Design the head that joins two ball clamps to the post of a tom holder and forms each clamp's fixed upper half.

Datum: post axis, z up, z = 0 at the balls' centres.

- Post: 24.74 mm seat, unplated, from z = −29 to +1, pressed in; 4 × 30 mm cross pin from behind at z = −14.
- Balls: 38 mm, centres 39.6 mm to each side and 40 mm forward.
- Arms: 25° either side of straight ahead. Along each, from the ball: M8 bolt 29.5 mm outward, 5 mm hinge rivet 30 mm inward at z = −2.5, both on a line 2 mm inboard of the ball.
- Lower jaw: top face at z = −2.5, 11 mm hinge tongue, opens 3° with its bolt.
- Spring: 12.6 mm outside, upper end at z = 14. A 16 mm washer bears on top.
- Rod: 10 mm, leaves outboard; swings 34.5° outward, 24.5° inward, tilts 27°.

Per clamp: bolt 2 kN, ball 4 kN, hinge 2 kN. Bright finish; 20,000 a year.

Two cups, two hinges and a post socket must keep their places under 4 kN per ball, so I make them one zinc die casting, pulled along the post and chromed. The skin is about 3 mm, hollow from below, with ribs running to the boss.

The boss is 32 mm across at its mouth and bored to 24.70 mm after casting, for a 0.04 mm press. The finished bore stays bare, since plating would tighten the press. Its mouth opens to 27 mm to guide the post in.

Each cup touches its ball only between 32° and 45° from the gap, so it wedges without sticking. A flared side window clears the rod through its full swing when level and its full tilt when straight out, but not both at once: tilted 27°, the rod can swing only about 23° outward and 13° inward before it meets the window's side.

The hinge lugs are 6 mm thick outboard and 5.6 mm inboard. The outer one is larger because the ball sits 2 mm towards it. They leave 0.2 mm each side of the tongue and are drilled in line at 5.2 mm.

The bolt hole is 10.5 mm at the top, 2.5 mm wider than the bolt, which leans as the jaw opens.

CAD program (build123d, mm):

```python
"""Head."""

from functools import cache
from math import acos, degrees, radians, sqrt, tan
from build123d import *

DRAFT = 1.5
WALL = 3
COVE = 0.5
POST_D = 25
POST_WALL = 1.2
POST_DEPTH = 30
PIN_D = 4
PIN_L = 30
PIN_Z = -14
ARM_ANGLE, ARM_OUT, ARM_ASIDE = 25, 53, 17
BALL_D, BALL_Y, GAP = 38, 2, 5
CUP_PLAY = 0.05  # drawn with the nut just seated: half a turn more takes up this play and squeezes the ball
CUP_SEAT = (45, 32)
CUP_RELIEF, CUP_LIP, CUP_MOUTH = 1, 1, (18.4, 19.4)  # the cup's bottom, its round lip and its mouth stand clear of the ball
HALF_IN, HALF_OUT, SIDE_R, NOSE_X, NOSE_R, HEEL_X = 21, 22.5, 70, 29, 13, -22
BOLT_X = 29.5
HINGE_X = -30
HINGE_Z = -GAP / 2
TONGUE_W = 11
LUG_PLAY = 0.2
INNER_LUG_T, INNER_LUG_R, OUTER_LUG_T, OUTER_LUG_R = 5.6, 5.5, 6, 7  # the outer lug, on the ball's side, bears most
RIVET_HOLE = 5.2
DOME_R, SEAT_D = 23.5, 19
WINDOW_ANGLE = 5
WINDOW = [(7, 12, 6.5, 14.5), (24, 19, 11.5, 18)]  # y from the ball, half width at the gap and at the top, half height
CUP_RING_R = 17
CUP_WALL_R = 20.8
WINDOW_WALLS = (-15, 17.5)
HEAD_BAYS = 15.5
CHANNEL_W, CHANNEL_ENDS, CHANNEL_DROP = 4, (-24.5, 24), 2  # cores the rib before and behind the cup
SPRING_SEAT_D = 14
SPRING_TO = 14
HEAD_TOP, HEAD_EDGE, BACK_R, BACK_Y, CROTCH_R = 19, 2, 26, 5, 20
BACK_FLAT = 30  # land for the gate
HEAD_SEAT, HEAD_BOLT_HOLE = 21, 10.5
HEAD_HOOD = [(19, HEAD_TOP - HEAD_EDGE), (4, 23), (-5, 23), (-17, HEAD_TOP - HEAD_EDGE)]
HEAD_RIB = [(23, 20), (4, 26), (-6, 26), (-34, HEAD_TOP - 1)]
BOSS_D, BOSS_END, BOSS_BORE, STOCK = 32, -29, 24.7, 0.3
BOSS_MOUTH, BOSS_LEAD = 27, 3
RIB_ANGLES, CROSS_RIB_Y = (0, 45, 135, 180), -27
LUG_FEET = (12, 8)  # the walls above the lugs run back to the boss and to a rib
ARM = Rot(0, 0, ARM_ANGLE - 90) * Pos(ARM_OUT, ARM_ASIDE)
OUTER_ARC, INNER_ARC = (Vector(NOSE_X - sqrt((SIDE_R - NOSE_R) ** 2 - y**2), y) for y in (HALF_OUT - SIDE_R, SIDE_R - HALF_IN))
PIN_BACK, PIN_HOLE_L = BOSS_D / 2 + 0.3, PIN_L + 0.2
LUGS = [(Pos(HINGE_X, side * (TONGUE_W / 2 + LUG_PLAY + t / 2)), t, r) for side, t, r in ((-1, INNER_LUG_T, INNER_LUG_R), (1, OUTER_LUG_T, OUTER_LUG_R))]
RIVET_SEAT = TONGUE_W / 2 + LUG_PLAY + OUTER_LUG_T
RIVET_GRIP = TONGUE_W + 2 * LUG_PLAY + INNER_LUG_T + OUTER_LUG_T
UP = (Align.CENTER, Align.CENTER, Align.MIN)
DOWN = (Align.CENTER, Align.CENTER, Align.MAX)


def drafted(plan, parting, *ends, angle=DRAFT):
    """A plan, full size at the parting, drawn out to each of the ends."""
    with BuildPart() as part:
        for face, end in ((f, e) for f in plan.faces() for e in ends):
            with BuildPart():
                plane = Plane((0, 0, parting), z_dir=(0, 0, end - parting))
                prism = extrude(Pos(0, 0, parting) * face, abs(end - parting), plane.z_dir)
                draft(prism.faces().filter_by(Plane.XY, reverse=True), plane, angle)
    return part.part


def ridge(points, y0, y1, base, radius=12):
    """A side profile on the level base, its crests rounded, from y0 to y1."""
    with BuildPart() as part:
        with BuildSketch(Plane.XZ.offset(-y0)) as side:
            Polygon((points[0][0], base), *points, (points[-1][0], base), align=None)
            fillet([v for v in side.vertices() if (round(v.X, 3), round(v.Y, 3)) in points[1:-1]], radius)
        extrude(amount=y1 - y0, dir=(0, 1, 0))
    return part.part


def both_arms(shape):
    return [ARM * shape, (ARM * shape).mirror(Plane.YZ)]


def oval(inset=0):
    """The plan of a clamp: two side arcs, a round nose and a square heel."""
    with BuildSketch() as plan:
        for centre, mode in ((OUTER_ARC, Mode.ADD), (INNER_ARC, Mode.INTERSECT)):
            with Locations(centre):
                Circle(SIDE_R - inset, mode=mode)
        fillet(plan.vertices().sort_by(Axis.X)[-1], NOSE_R - inset)
        split(bisect_by=Plane.YZ.offset(HEEL_X + inset))
    return plan.sketch


def strip(width, x0=-45, x1=45):
    with BuildSketch() as plan, Locations(((x0 + x1) / 2, 0)):
        Rectangle(x1 - x0, width)
    return plan.sketch


def dome(face):
    """The back of a cup, where it stands out of the flat face beside the rib."""
    with BuildPart() as part:
        with BuildSketch(Plane.XZ):
            Circle(DOME_R)
            with Locations((0, 0.95 * face)):
                Rectangle(DOME_R, DOME_R, align=(Align.MAX, Align.MIN if face > 0 else Align.MAX), mode=Mode.INTERSECT)
        revolve(axis=Axis.Z, revolution_arc=180)
    return Pos(0, BALL_Y) * part.part


@cache
def socket():
    """The room for a ball, and the window in which its rod swings."""
    with BuildPart() as part:
        for y, wide, narrow, high in WINDOW:
            with BuildSketch(Plane.XZ.offset(-y)) as section:
                Polygon((wide, 0), (narrow, high), (-narrow, high), (-wide, 0), (-narrow, -high), (narrow, -high), align=None)
                fillet(section.vertices().filter_by(lambda v: abs(v.Y) > 1), 5)
        loft(ruled=True)
        r = BALL_D / 2 + CUP_PLAY
        with BuildSketch(Plane.YZ):
            with BuildLine():
                seat = CenterArc((0, 0), r, CUP_SEAT[0], CUP_SEAT[1] - CUP_SEAT[0])
                bottom = TangentArc((0, r + CUP_RELIEF), seat @ 0, tangent=(1, 0))
                lip = JernArc(seat @ 1, seat % 1, CUP_LIP, 90 - CUP_SEAT[1])
                Polyline(lip @ 1, (CUP_MOUTH[0], (lip @ 1).Y), (CUP_MOUTH[1], 0), (0, 0), bottom @ 0)
            make_face()
            mirror(about=Plane.XZ)
        revolve(axis=Axis.Z)
    return Pos(0, BALL_Y) * Rot(0, 0, -WINDOW_ANGLE) * part.part


def pocket(plan, mouth, floor, corner=1.2):
    """A cored pocket: round corners, drafted walls and a rounded floor."""
    with BuildSketch() as rounded:
        offset(plan, -corner)
        offset(amount=corner)
    with BuildPart() as part:
        add(drafted(rounded.sketch, mouth, floor, angle=2))
        fillet(part.edges().filter_by(lambda e: abs(e.center().Z - floor) < 0.01), COVE)
    return part.part


def coring(cup_r, floor, spring_floor):
    """What is sunk from the gap into the head or a jaw: the bays and channels round the cup, and the spring's seat."""
    with BuildSketch() as bays:
        add(oval(WALL))
        add([strip(TONGUE_W), Pos(0, SIDE_R / 2) * strip(SIDE_R, *WINDOW_WALLS)], mode=Mode.SUBTRACT)
        with Locations((BOLT_X, 0)):
            Circle(SEAT_D / 2, mode=Mode.SUBTRACT)
        with BuildSketch(mode=Mode.SUBTRACT), Locations((0, BALL_Y)):
            Circle(CUP_WALL_R)
            Rectangle(SIDE_R, SIDE_R, align=Align.MIN, mode=Mode.INTERSECT)
        with Locations((0, BALL_Y)):
            Circle(cup_r, mode=Mode.SUBTRACT)
            Rectangle(WALL, SIDE_R, mode=Mode.SUBTRACT)
    with BuildSketch() as channels:
        add([strip(CHANNEL_W, CHANNEL_ENDS[0], -cup_r), strip(CHANNEL_W, CUP_RING_R, CHANNEL_ENDS[1])])
    with BuildSketch() as seat, Locations((BOLT_X, 0)):
        Circle(SPRING_SEAT_D / 2)
    side = 1 if floor > 0 else -1
    return [pocket(bays.sketch, side * GAP / 2, floor), pocket(channels.sketch, -side * WALL, floor + side * CHANNEL_DROP),
            pocket(seat.sketch, side * GAP / 2, spring_floor)]


def bolt_hole(d, z0, z1):
    """A cored hole, d across at z0 and widening toward z1."""
    return Solid.make_cone(d / 2, d / 2 + tan(radians(2)) * abs(z1 - z0), abs(z1 - z0), Plane((BOLT_X, 0, z0), z_dir=(0, 0, z1 - z0)))


def head_plan():
    """Round behind the post, straight flanks, an oval at each arm and a round crotch."""
    outer, inner, nose = ((ARM * Pos(p)).position for p in (OUTER_ARC, INNER_ARC, (NOSE_X, 0)))
    crotch = Vector(0, inner.Y - sqrt((SIDE_R + CROTCH_R) ** 2 - inner.X**2))
    back = Vector(0, BACK_Y)
    flank = (back - outer).normalized().rotate(Axis.Z, -degrees(acos((SIDE_R - BACK_R) / (back - outer).length)))
    right = [back + flank * BACK_R, outer + flank * SIDE_R, *(a + (b - a).normalized() * SIDE_R for a, b in ((outer, nose), (inner, nose), (inner, crotch)))]
    points = [Vector(-p.X, p.Y) for p in right] + right[::-1]
    with BuildSketch() as plan:
        with BuildLine():
            edge = Line(points[:2])
            for end in points[2:-1]:
                edge = TangentArc(edge @ 1, end, tangent=edge % 1)
            Line(points[-2:])
            ThreePointArc(points[-1], (0, BACK_Y + BACK_R), points[0])
        make_face()
        split(bisect_by=Plane.XZ.offset(-BACK_FLAT))
        fillet(plan.vertices().group_by(Axis.Y)[-1], 8)
    return plan.sketch


@cache
def head_body():
    """The outside of the head, above its rim."""
    with BuildPart() as rib:
        add(ridge(HEAD_RIB, -TONGUE_W, TONGUE_W, GAP))
        add(drafted(strip(TONGUE_W), GAP / 2, 30), mode=Mode.INTERSECT)
    with BuildPart() as crown:
        add(ridge(HEAD_HOOD, 0, 30, GAP))
        add(drafted(oval(0.3), GAP / 2, 30), mode=Mode.INTERSECT)
        add([dome(HEAD_TOP), rib.part])
        with Locations((BOLT_X, 0, HEAD_SEAT)):
            Cone(SEAT_D / 2, SEAT_D / 2 - 0.4, 5, align=DOWN)
    with BuildPart() as body:
        add(drafted(head_plan(), GAP / 2, HEAD_TOP))
        fillet(body.edges().group_by(Axis.Z)[-1], HEAD_EDGE)
        add(both_arms(crown.part))
    return body.part


def head_hollow():
    """The pockets under the head, between its skirt, boss, cups, ribs and the feet of its lugs."""
    with BuildSketch() as plan:
        offset(head_plan(), -WALL)
        Circle(BOSS_D / 2 + 1.3, mode=Mode.SUBTRACT)
        for angle in RIB_ANGLES:
            Rectangle(50, WALL, angle, align=(Align.MIN, Align.CENTER), mode=Mode.SUBTRACT)
        with Locations((0, CROSS_RIB_Y)):
            Rectangle(40, WALL, mode=Mode.SUBTRACT)
        add(both_arms(oval()), mode=Mode.SUBTRACT)
        for (place, thick, _), back in zip(LUGS, LUG_FEET):
            add(both_arms(place * strip(thick + 0.2, -back, 12)), mode=Mode.SUBTRACT)
    return pocket(plan.sketch, GAP / 2, HEAD_TOP - WALL)


def lug(thick, radius):
    with BuildPart() as part:
        with BuildSketch(Plane.XZ) as side:
            with Locations((0, GAP / 2)):
                Trapezoid(2 * radius + 0.4, GAP + radius, 90 - DRAFT, rotation=180, align=(Align.CENTER, Align.MIN))
            fillet(side.vertices().group_by(Axis.Y)[0], radius - 0.3)
        extrude(amount=thick, both=True)
        add(drafted(strip(thick), GAP / 2, -10, angle=1), mode=Mode.INTERSECT)
    return part.part


@cache
def head_casting():
    with BuildPart() as part:
        add(head_body())
        add(head_hollow(), mode=Mode.SUBTRACT)
        with Locations((0, 0, GAP / 2)):
            Cone(BOSS_D / 2, BOSS_D / 2 + 0.6, GAP / 2 - BOSS_END, align=DOWN)
        for place, thick, radius in LUGS:
            add(both_arms(place * lug(thick, radius)))
        for cut in (socket(), *coring(CUP_RING_R, HEAD_BAYS, SPRING_TO), bolt_hole(HEAD_BOLT_HOLE, HEAD_SEAT, SPRING_TO)):
            add(both_arms(cut), mode=Mode.SUBTRACT)
        with Locations((0, 0, BOSS_END)):
            Cone(BOSS_BORE / 2 - STOCK, POST_D / 2 - POST_WALL, HEAD_TOP - WALL - BOSS_END, align=UP, mode=Mode.SUBTRACT)
            Cone(BOSS_MOUTH / 2, BOSS_BORE / 2 - 2 * STOCK, BOSS_LEAD, align=UP, mode=Mode.SUBTRACT)
    return part.part


with BuildPart() as part:
    add(head_casting())
    with Locations((0, 0, BOSS_END)):
        Cylinder(BOSS_BORE / 2, POST_DEPTH, align=UP, mode=Mode.SUBTRACT)
    with Locations(Plane((0, PIN_BACK, PIN_Z), z_dir=(0, -1, 0))):
        Cylinder(PIN_D / 2, PIN_HOLE_L, align=UP, mode=Mode.SUBTRACT)
        with Locations((0, 0, PIN_HOLE_L)):
            Cone(PIN_D / 2, 0, 0.3 * PIN_D, align=UP, mode=Mode.SUBTRACT)
    add(both_arms(Solid.make_cylinder(RIVET_HOLE / 2, RIVET_GRIP, Plane((HINGE_X, RIVET_SEAT, HINGE_Z), z_dir=(0, -1, 0)))), mode=Mode.SUBTRACT)

result = part.part
```
